A hand valve lets ethanol vapour into a vacuum chamber. This plug, on the end of the valve's stem, shuts it.

Heights are from the flat floor round the seat.
- Seat: a 90° cone with a 7.1 mm mouth in that floor, counterbored 0.6 mm deep, over a 3.5 mm hole.
- Room round the plug: 10 mm across.
- Stem: 5 mm across, its end chamfered to 4.6 mm and 2 mm above the floor when shut, with an M3 thread 5 mm deep. It lifts the plug by 1.5 mm.
- Seal: a rubber ring of 3 mm bore and 1.5 mm cord, squeezed by about a fifth, however hard the knob is turned. It must stay on the plug as the valve opens, and be renewable.
- Closing force: up to 0.9 kN.
- The plug must come off the stem with a spanner.
- One valve in each of 30 products a year.

A hand can press far harder than a small rubber ring should bear, so metal has to stop the plug. Its shoulder is a hexagon, 8 mm across flats and 2 mm high, which lands on the floor round the cone. The stem's end bears on its back, where 0.9 kN gives about 94 MPa (900 N / 9.55 mm²), which 316L carries.

The ring lies in a groove of 3 mm root and 1.4 mm width just under the shoulder. With the shoulder down, the cone squeezes it by about a fifth. A lip of 3.8 mm keeps it on as the valve opens, yet a new ring stretches over it. Below the lip the nose tapers at 45°, as the cone does, and stays clear of it.

The same hexagon takes the spanner, and its corners clear the 10 mm room by 0.4 mm. An M3 stud, 4 mm long with a relief at its root, lets the shoulder's back seat fully on the stem.

The plug is turned from hexagon bar, so the flats need no milling.

CAD program (OpenSCAD, mm):

```openscad
// Side valve plug, as it stands when shut: the floor round the seat is at z = -1 (SEAT_Z), not at z = 0.

$fn = 96;

SEAT_Z = -1;
STEM_Z = 1;
PLUG_AF = 8;
PLUG_STUD = 4;
PLUG_RELIEF = 1;
PLUG_NECK_D = 2.3;
SEAT_RING = 3;
PLUG_GROOVE = 1.4;
PLUG_LIP_D = 3.8;
PLUG_LIP_T = 0.15;
PLUG_TIP_D = 2;
THREAD_D = 3;

lip = PLUG_LIP_D / 2;
tip = PLUG_TIP_D / 2;
neck = PLUG_NECK_D / 2;
nose = SEAT_Z - PLUG_GROOVE - PLUG_LIP_T;
middle = (SEAT_Z + STEM_Z) / 2;

// A hexagonal prism standing on z = 0, af across its flats.
module hexagon(af, h) {
    cylinder(r = af / 2 / cos(30), h = h, $fn = 6);
}

// The (r, z) section of the turned piece: tip, lip, groove, neck and thread.
module half_section() {
    thread_z0 = STEM_Z + PLUG_RELIEF;
    thread_z1 = STEM_Z + PLUG_STUD;
    edge = (THREAD_D - PLUG_NECK_D) / 2;

    polygon([
        [0, nose - lip + tip],
        [tip, nose - lip + tip],
        [lip, nose],
        [lip, nose + PLUG_LIP_T],
        [SEAT_RING / 2, nose + PLUG_LIP_T],
        [SEAT_RING / 2, middle],
        [neck, middle],
        // A thread's length, chamfered at both ends down to its shank.
        [neck, thread_z0],
        [THREAD_D / 2, thread_z0 + edge],
        [THREAD_D / 2, thread_z1 - edge],
        [neck, thread_z1],
        [0, thread_z1]
    ]);
}

union() {
    translate([0, 0, SEAT_Z])
        hexagon(PLUG_AF, STEM_Z - SEAT_Z);
    rotate_extrude()
        half_section();
}
```
